This is the fixed axle of an intermediate gear in a small feed drive. Taking the gear side of a 1 mm steel plate as zero, the gear reaches from 0.1 to 2.8 mm behind it. The gear is steel with a 4.00 mm bore, and its far end has a recess 5.5 mm across and 0.5 mm deep.

The plate has a 3.00 mm bore that sets the gear's position. In front of the plate lies a 2 mm aluminium wall with a 3.2 mm hole, and then 4.5 mm of free room. The tooth forces add up to 26 N at most, centred within 2.1 mm of the plate. The gear turns in quick steps at up to 93 rpm with a little grease. The yearly quantity is 4,000.

A hard steel gear on a fixed post needs a bearing surface. A bush would be one more piece to make and fit, so the post itself is the bearing: aluminium bronze, turned in one chucking.

The journal is 3.96 mm across, with 0.04 mm of running play. A head of 5.2 mm, only 0.45 mm thick, sinks into the gear's recess and keeps the gear on without adding length.

At the plate the post steps down to 2.98 mm. That fits the plate's bore closely, and the step bears on the plate. An M3 thread stands 3.7 mm in front of the wall, enough for a washer and a nut, which clamp plate and wall together. A 1.5 mm hexagon socket in its end lets a key hold the post while the nut is turned.

Taking all 26 N at 2.1 mm, the 2.98 mm section sees about 21 MPa.

The part in FreeCAD (millimetres):

```python
"""Second post.

The plate's gear side, the brief's zero, is at z = 7.5; the gear lies toward lower z, the nut toward higher.
The frame is the aluminium wall, from z = 8.5 to 10.5.
"""

import FreeCAD as App
import Part
from FreeCAD import Vector
from math import cos, pi, radians, sin

WIDTH = 15
BACK = 2  # back wall; the tape runs in front of it
TAPE = 8
LANE = TAPE + 0.5  # tape track 8.5
FACE = BACK + LANE
WEB = FACE - 2  # inside of the frame's face
RUN = 0.04
PRESS = 0.02
REAR_GEARS = 4.7
GEAR_PLATE_T = 1
GEAR_PLATE_W = WEB - GEAR_PLATE_T
GEAR_POST_D = 4
GEAR_POST_HEAD = (5.2, 0.5)
SECOND_POST_SEAT_D = 3
SECOND_POST_END = WIDTH - 0.8
STUD_SOCKET = {3: (1.5, 1.8), 4: (2, 2.2)}  # across flats and depth, by thread size: a key holds the post while its nut is turned


def cylinder(r, w0, w1):
    return Part.makeCylinder(r, w1 - w0, Vector(0, 0, w0))


def stud(d, end, m):
    """A shank that stands in the gear plate, and its thread m beyond the frame."""
    r = m / 2
    return [
        cylinder(d / 2, GEAR_PLATE_W, FACE),
        cylinder(r, FACE, end - 0.2 * r),
        Part.makeCone(r, 0.8 * r, 0.2 * r, Vector(0, 0, end - 0.2 * r)),
    ]


def key_socket(m, end):
    """A hexagon socket, broached in a drilled hole, in the end of a thread."""
    across, depth = STUD_SOCKET[m]
    hole = cylinder(across / 2, end - depth - 0.5, end)
    broached = hexagon(across + RUN, end - depth).extrude(Vector(0, 0, depth))
    return [hole, broached]


def gear_post(seat_d, end, m):
    head, under, r = GEAR_POST_HEAD[0] / 2, REAR_GEARS + GEAR_POST_HEAD[1] - 0.05, (GEAR_POST_D - RUN) / 2
    flange = cylinder(head, REAR_GEARS, under)
    return flange.multiFuse([cylinder(r, under, GEAR_PLATE_W), *stud(seat_d, end, m)]).removeSplitter()


def hexagon(across, z):
    r = across / 2 / cos(pi / 6)
    corners = [Vector(r * cos(radians(a)), r * sin(radians(a)), z) for a in range(0, 360, 60)]
    return Part.Face(Part.makePolygon(corners + corners[:1]))


post = gear_post(SECOND_POST_SEAT_D - PRESS, SECOND_POST_END, SECOND_POST_SEAT_D)
for tool in key_socket(SECOND_POST_SEAT_D, SECOND_POST_END):
    post = post.cut(tool)

result = post.removeSplitter()
Part.show(result)
```
